The floor of a tall display cabinet ties its two sides together, carries 5 kg of stored goods and takes four levelling feet, 30 mm across, which must stand as near the corners as they can; 3,000 are needed a year. Measure x from the middle, y back from the cabinet's front and z up from the sides' lower ends: the sides' inner faces lie at x = ±278, and at z = 7.5 each holds two connecting bolts (y = 37 and 325, needing an 8 mm bore and a 15 mm cam, 12 deep, centred 34 from the side) and three 8 mm dowels that stand out 20 (y = 69, 101 and 293). A 1 mm edge strip finishes the front at y = 0, a thin back is screwed on at y = 385, x = ±100, and each foot's socket wants a 10 mm bore for its 11 mm length and has a 56 x 22 mm plate to reach under the side.

This panel is mostly a carrier for standard fittings, so I keep it a plain rectangle of faced MDF, 556 x 384 x 15 mm, sawn to size. It starts 1 mm behind the front to leave room for the edge strip.

All face bores open downward. The floor inside stays clean, and the router needs only one set-up. The cam bores are 12 mm deep and leave 3 mm of board above them. The bolt bores run 34 mm in from the ends to meet them, and the dowel bores are 21 mm deep for 20 mm of dowel.

The feet's centres lie 15 mm from the ends, from the cabinet's front and from the rear edge. That is the foot's own radius, so each foot stands right in its corner without reaching past the panel and its edge strip. Their sockets get bores 12 mm deep, with at least 9 mm of board to the nearest edge. Two pilot holes in the rear edge take the back's screws.

The part in FreeCAD (millimetres):

```python
"""Bottom; z = 0 is the middle of the board's thickness, 7.5 above the sides' lower ends."""

import FreeCAD as App
import Part
from FreeCAD import Vector

WIDTH = 610
DEPTH = 420
COVER, BOARD, OVERHANG = 12, 15, 8  # the top overhangs at the rear
BAND = 1
BACK = 3
GLIDE_D = 30
HALF = WIDTH / 2 - COVER - BOARD
GRID = 32
SETBACK = 37
CAM_Y = [SETBACK + i * GRID for i in (0, 9)]
DOWEL_Y = [SETBACK + i * GRID for i in (1, 2, 8)]  # two at the front, which carries the open door
CAM_D = 15
CAM_DEPTH = 12
CAM_REACH = 34
BOLT_BORE = 8
DOWEL_D, DOWEL_LENGTH, DOWEL_IN_SIDE = 8, 30, 10
SOCKET_D = 10
SOCKET_DEPTH = 11
GLIDE_INSET = GLIDE_D / 2  # the glides stand right in the corners, against tipping
DOOR = 16
PUSH_GAP = 8  # room behind the door for the latch's stroke and for the door's twist when it is pushed low down
PROUD = DOOR + PUSH_GAP
BACK_SCREW = (2.5, 20)
REAR = DEPTH - PROUD
INNER_DEPTH = REAR - OVERHANG - BACK
BACK_X = [-100, 100]


def pilot(screw, through):
    """Pilot hole for a screw that has already passed through so much."""
    return round(0.7 * screw[0], 1), screw[1] - through + 0.5


CAMS = [(s * (HALF - CAM_REACH), y) for s in (-1, 1) for y in CAM_Y]
GLIDES = [(s * (HALF - GLIDE_INSET), y) for s in (-1, 1) for y in (GLIDE_INSET, INNER_DEPTH - GLIDE_INSET)]

panel = Part.makeBox(2 * HALF, INNER_DEPTH - BAND, BOARD, Vector(-HALF, BAND, -BOARD / 2))

up = Vector(0, 0, 1)
holes = [Part.makeCylinder(CAM_D / 2, CAM_DEPTH, Vector(x, y, -BOARD / 2), up) for x, y in CAMS]
holes += [Part.makeCylinder(SOCKET_D / 2, SOCKET_DEPTH + 1, Vector(x, y, -BOARD / 2), up) for x, y in GLIDES]

for s in (-1, 1):
    inward = Vector(-s, 0, 0)
    for y in CAM_Y:
        holes.append(Part.makeCylinder(BOLT_BORE / 2, CAM_REACH, Vector(s * HALF, y, 0), inward))
    for y in DOWEL_Y:
        holes.append(
            Part.makeCylinder(DOWEL_D / 2, DOWEL_LENGTH - DOWEL_IN_SIDE + 1, Vector(s * HALF, y, 0), inward)
        )

pilot_d, pilot_depth = pilot(BACK_SCREW, BACK)
for x in BACK_X:
    holes.append(Part.makeCylinder(pilot_d / 2, pilot_depth, Vector(x, INNER_DEPTH, 0), Vector(0, -1, 0)))

for hole in holes:
    panel = panel.cut(hole)

result = panel.removeSplitter()
Part.show(result)
```
